- One of two side members in the H-shaped foot of a wheeled robot stand. It joins two cross beams and carries a caster at each end.
- Datum: the leg's centre line, at mid-length.
- The beams butt against its inner side, centred 80 mm either way along it. Each is 120 mm wide and 80 mm high, flush with the leg above and below. Each beam end has four M8 threads, at ±40 mm along the leg and ±20 mm in height.
- The caster brackets butt against its ends, 350 mm from the datum. Each has two 9 mm holes 20 mm below the centre line and two 8.1 mm dowel holes 20 mm above it, all at ±20 mm sideways.
- A caster pushes up with at most 2.4 kN, 460 mm from the datum.
- The outer side is free for a key. Customers clamp accessories on without drilling.
- Workshop floors, oil and knocks; 400 a year.

The 80 mm beams and the accessories both point to a slotted 80 × 80 profile: extruded 6063-T6, sawn to 700 mm and anodised.

Its slots take the heads of screws started in the beams, so the leg slides on endways. Eight 7 mm holes run right through, at ±40 and ±120 mm from the middle. A hexagon key passes through them to the screws in the far slot.

The profile's four core bores, at ±20 mm, match the bracket's pattern. An upward push on the caster opens the joint at its lower edge, so the lower two bores are tapped M8, 22 mm deep. The upper two are reamed to 7.98 mm, 13 mm deep, and grip 8 mm dowels that take the shear.

At the beam's edge the caster bends the leg with 2.4 kN × 0.32 m = 768 N m. On a section modulus of about 36 cm³ that is 21 MPa, which is low for this alloy.

The model, in build123d:

```python
"""Leg. It is drawn from one end: z runs along it, with the brief's datum at z = 350, and x points up."""

import functools
from build123d import *

GRID = 40  # slot pitch of profile series 8
CORE = 6.8  # core bore, the tap drill of M8
LIP, SLOT_DEPTH = 4.5, 12.2
SLOT_8 = ((4, 0), (4, LIP), (10, LIP), (10, 7), (4.7, SLOT_DEPTH))  # half width and depth; takes slot nuts of series 8
SLOT_BACK = ((12.2, 0), (12.2, 8), (5.5, 14.7), (5.5, GRID / 2))  # the metal round a slot
SKIN, CORE_BOSS = 3, 13.6  # outer wall, and the boss round a core bore
LEG = 80
LEG_L = 700
UPRIGHT_AT = 80
KEY_HOLE = 7  # lets a hexagon key through a profile to a screw in its far slot
DOWEL_GRIP = 0.02  # a hole that holds an m6 dowel is reamed so much under size
X = Vector(1, 0, 0)
Y = Vector(0, 1, 0)


def turned(profile):
    """A body of revolution about Z, from (radius, z) corners."""
    with BuildPart() as body:
        with BuildSketch(Plane.XZ):
            with BuildLine():
                Polyline(*profile, close=True)
            make_face()
        revolve(axis=Axis.Z)
    return body.part


def drill(plane, places, d, depth, point=False):
    """Sinks holes from a plane into the part that is being built."""
    tip = 0.3 * d * point
    bit = turned([(0, 0), (d / 2, 0), (d / 2, -depth), (0, -depth - tip)])
    add([plane * Pos(x, y) * bit for x, y in places], mode=Mode.SUBTRACT)


def slot_outline(half):
    """A slot in a face on y = 0, sunk toward -y."""
    return [(-x, -y) for x, y in half] + [(x, -y) for x, y in reversed(half)]


def cells(width):
    return [GRID * (k + 0.5) - width / 2 for k in range(width // GRID)]


@functools.cache
def profile_section(w, h):
    """A hollow profile of series 8, with a slot and a core bore in every cell round its rim."""
    slots = [Rot(0, 0, turn) * Pos(x, high / 2) for turn, wide, high in ((0, w, h), (90, h, w), (180, w, h), (270, h, w)) for x in cells(wide)]
    cores = [(x, y) for x in cells(w) for y in cells(h) if (x, y) != (0, 0)]
    with BuildSketch() as voids:
        Rectangle(w - 2 * SKIN, h - 2 * SKIN)
        with Locations(*slots):
            Polygon(*slot_outline(SLOT_BACK), align=None, mode=Mode.SUBTRACT)
        with Locations(*cores):
            RegularPolygon(CORE_BOSS / 2, 8, major_radius=False, rotation=22.5, mode=Mode.SUBTRACT)
    with BuildSketch() as section:
        RectangleRounded(w, h, 4)
        add(voids.sketch, mode=Mode.SUBTRACT)
        with Locations(*slots):
            Polygon(*slot_outline(SLOT_8), align=None, mode=Mode.SUBTRACT)
        with Locations(*cores):
            Circle(CORE / 2, mode=Mode.SUBTRACT)
    return section.sketch


END_THREAD = 22
PEG_DEPTH = 13
BEAM_TAPS = [(x, y) for x in (-GRID, GRID) for y in cells(LEG)]
LEG_KEYS = [(y, LEG_L / 2 + side * UPRIGHT_AT + x) for side in (-1, 1) for x, y in BEAM_TAPS]
LEG_TAPS, LEG_PEGS = ([(side * GRID / 2, y) for y in cells(LEG)] for side in (-1, 1))


def end_holes(places, d, depth, *ends):
    """Opens core bores of the profile that is being built, at these heights."""
    with Locations(*[(x, y, z) for x, y in places for z in ends]):
        Cylinder(d / 2, 2 * depth, mode=Mode.SUBTRACT)


def cross_holes(places, d, face, depth):
    """Holes at (x, z) in the +y face of the profile that is being built."""
    drill(Plane((0, face, 0), X, Y), [(x, -z) for x, z in places], d, depth)


section = profile_section(LEG, LEG)
with BuildPart() as leg:
    extrude(section, LEG_L)
    end_holes(LEG_TAPS, 8, END_THREAD, 0, LEG_L)
    end_holes(LEG_PEGS, 8 - DOWEL_GRIP, PEG_DEPTH, 0, LEG_L)
    cross_holes(LEG_KEYS, KEY_HOLE, LEG / 2, LEG)

result = leg.part
```
